The sheet-steel box on top of a fume enclosure has inward rims, 25 mm wide from its outer faces, on its two side walls only, so its 1.2 mm front and rear walls each need a support for the flat lid, level with those rims. From the middle of a wall's inner face at the top edge, the lid's M4 screws come down 14.8 mm inward and 200 mm to either side; at the front wall a 4 mm pin on the lid also passes, 13.9 mm inward and 131.5 mm to the user's right. The side rims leave 600 mm between them, screw washers on the front wall reach up to 16 mm below the top, each support bears up to half of the lid's 34 N in dry filtered air, and 800 are needed a year.

Two walls need the same missing rim, so one part serves both. It is an angle of 1.2 mm DC01 steel, laser cut, bent once, spot-welded to the wall and coated with the box.

The top leg is 23.8 mm wide. With the 1.2 mm wall it makes 25 mm, like the side rims. The other leg hangs down 15 mm for the spot welds and ends 1 mm above the screw washers. At 599 mm the angle fits between the side rims with 0.5 mm free at each end.

Half the lid's weight at the screw line gives 17 x 14.8 / (599 x 1.21² / 6) = 1.7 MPa at the bend, so thin sheet is ample.

Two 5.4 mm holes take M4 clinch nuts, as 1.2 mm of steel holds under two turns of thread. An 8 mm hole lets the 4 mm pin through with 2 mm to spare all round. At the rear wall this hole stays unused, under the lid.

The model, in build123d:

```python
"""Lid ledge."""

from build123d import *

SHEET = 1.21
CLINCH_HOLE = {3: 4.2, 4: 5.4, 6: 8.7}
HOUSING_L = 505
HOUSING_W = 650
HOUSING_RIM = 25
LID_SCREW_IN = 16
LID_SCREW_Y = 200
LEDGE_H = 15
SWITCH_Y = 165
SWITCH_T = 10.3
SWITCH_OFF = 10
LEVER_ROOT = (-11.5, 9.1)
LEVER_REACH = 45
SIDES = (-1, 1)
LID_PIN = (HOUSING_L - SWITCH_OFF - SWITCH_T / 2, SWITCH_Y - LEVER_ROOT[0] - LEVER_REACH)


def folded(points, radii=None, t=SHEET):
    """The section of a bent sheet, which lies to the left of the line through the points; radii are inside ones."""
    face = [Vector(p) for p in points]
    lefts = [Vector(a.Y - b.Y, b.X - a.X).normalized() for a, b in zip(face, face[1:])]
    back = [p + (a + b) * t / (1 + a.dot(b)) for p, a, b in zip(face, lefts[:1] + lefts, lefts + lefts[-1:])]
    with BuildSketch() as section:
        Polygon(*face, *back[::-1], align=None)
        for p, q, a, b, radius in zip(face[1:], back[1:], lefts, lefts[1:], radii or [round(t, 1)] * 4):
            outer, inner = (p, q) if a.cross(b).Z > 0 else (q, p)
            fillet(section.vertices().sort_by_distance(inner)[0], radius)
            fillet(section.vertices().sort_by_distance(outer)[0], radius + t)
    return section.sketch


# The rim of an end wall is spot-welded on, as the brake can't fold four rims on one pan
with BuildPart() as ledge:
    extrude(Plane.XZ * folded([(HOUSING_RIM - SHEET, 0), (0, 0), (0, -LEDGE_H)]), HOUSING_W / 2 - HOUSING_RIM - 0.5, both=True)
    with Locations(*[(LID_SCREW_IN - SHEET, s * LID_SCREW_Y) for s in SIDES]):
        Hole(CLINCH_HOLE[4] / 2, SHEET)
    with Locations((HOUSING_L - SHEET - LID_PIN[0], -LID_PIN[1])):
        Hole(4, SHEET)

result = ledge.part
```
